The free end of a ball screw reaches into a hollow rod and would whip there. Something must steady it, and also keep the ball nut from running off the end.

- Screw end: 15 mm journal behind a 20 mm shoulder. A washer held by a circlip stands 8 mm from that shoulder.
- Rod: steel, 30 mm bore, closed at its far end. It slides past at 250 mm/s without turning.
- The screw turns at up to 3000 rpm.
- Air ahead of the screw must get past as the rod moves.
- Light radial load only, with a little grease and no other lubrication.
- The ball nut's thread is 20 mm across.
- Clean, indoors, 10 to 60 degrees inside.
- Quantity: 900 a year.

Acetal slides on steel with almost no grease and can't score the rod's bore, so the guide is a plain ring turned from acetal bar. It is 29.6 mm across, 0.2 mm clear of the bore all round, which leaves room for the plastic to swell while still limiting whip.

The 15.1 mm bore lets it stand still in the rod while the screw turns inside it. Rubbing at the journal is 2.4 m/s (π × 0.015 × 50), against 4.6 at the rim if it turned with the screw. A length of 7.9 mm leaves 0.1 mm of end play under the washer. Being wider than the screw's thread, it also blocks the nut.

At 250 mm/s the bore displaces 707 mm² × 250 = 177 cm³/s of air. Four 2.5 mm holes pass it at about 9 m/s, even without the gap at the rim.

The model, in CadQuery:

```python
"""Tip guide."""

import cadquery as cq

LEAD_IN = 0.5
TIP_GUIDE_D, TIP_GUIDE_BORE, TIP_GUIDE_L, AIR_HOLE_D, AIR_HOLE_CIRCLE, AIR_HOLES = 29.6, 15.1, 7.9, 2.5, 24, 4

# The outer rims are chamfered before the bore and air holes are cut
guide = (
    cq.Workplane("XY")
    .circle(TIP_GUIDE_D / 2)
    .extrude(TIP_GUIDE_L)
    .edges("%CIRCLE")
    .chamfer(LEAD_IN)
)

bore = cq.Workplane("XY").circle(TIP_GUIDE_BORE / 2).extrude(TIP_GUIDE_L)
air_holes = (
    cq.Workplane("XY")
    .polarArray(AIR_HOLE_CIRCLE / 2, 0, 360, AIR_HOLES)
    .circle(AIR_HOLE_D / 2)
    .extrude(TIP_GUIDE_L)
)

result = guide.cut(bore).cut(air_holes)
```
